One piece has two jobs in this walking robot: it is a rear leg, and its arm drives the front leg.

Datum is the top joint, where the piece turns on an M3 screw held by the front leg. The crank pin is 83 mm away. It is a plastic journal 4.8 across and 3.6 long, and it travels round a circle of 8 mm radius. At rest the line from the top joint to the pin falls 27.5 degrees toward the tail, and the pin is 34.4 mm above the floor. The foot must then touch the floor below the pin.

The front leg's pivot screw has a 6 mm head in the same plane as this piece. It stays 32 mm from the datum, 55 to 84 degrees below the line to the pin. Keep clear of it.

Half of 150 g rests on the foot; a held leg puts 21 N on the pin. Indoor use; 6,000 a year. It should look like an animal's hind leg.

Foot, pin and top joint all lie in one plane, so an L-shaped plate does both jobs without a joint between arm and leg. I laser-cut it from 3 mm MDF. Turned over, it fits the other side.

The hole at the pin is 5 mm, 0.2 more than the journal, and 3 mm of sheet on a 3.6 mm journal leaves 0.6 mm of end play. The top hole is 3.3 mm, free on an M3 screw.

The heel lies 18 mm beyond the pin and 29.5 mm below the joint line. With that line falling 27.5 degrees, the heel is 18 sin 27.5° + 29.5 cos 27.5° = 34.5 mm below the pin, on the floor. The sole is 21 mm long and rises toward the toe, so the robot stands on its heels.

The arm's underside runs close to the joint line and stays well clear of the screw head. The arm is about 13 mm deep near the head and 18 at the haunch; its wavy back is for looks.

The model, in CadQuery:

```python
"""Rear leg: the top joint is the origin, and the crank pin lies on +x, so the piece is drawn with the joint line level."""

import cadquery as cq

SHEET = 3
RUNNING_HOLE = 3.3  # a screw turns in it
EDGE_R = 0.5  # on the corners of the foot
COUPLER = 83  # rear leg, from the top joint to the crank pin
REAR_EDGE = [  # x, y, corner radius
    (101, -29.5, EDGE_R), (81, -35.5, EDGE_R), (85.5, -27, 1),  # heel, toe, instep
    (80, -12.5, 75), (72.5, 0, 10), (55.5, 1, 75), (25.5, -2, 100), (1.5, -9.5, 25),  # shin and underside of the arm
    (-18.5, -2.5, 7), (-6, 9.5, 10),  # head
    (26, 9, 48), (41, 16, 32), (69, 19, 110), (94.5, 15, 11), (95, -23, 19),  # wavy back, haunch and calf
]
JOURNAL_HOLE = 5  # in the rear leg


def outline(corners):
    """A sketch through corners (x, y, radius)."""
    points = [corner[:2] for corner in corners]
    shape = cq.Sketch().polygon(points + points[:1])
    for x, y, radius in corners:
        shape.reset().vertices(cq.selectors.NearestToPointSelector((x, y, 0))).fillet(radius)
    return shape.reset()


edge = outline(REAR_EDGE[::-1])
leg = (
    cq.Workplane("XY")
    .placeSketch(edge)
    .extrude(SHEET)
    .moveTo(0, 0)
    .circle(RUNNING_HOLE / 2)
    .moveTo(COUPLER, 0)
    .circle(JOURNAL_HOLE / 2)
    .cutBlind(SHEET)
)

result = leg
```
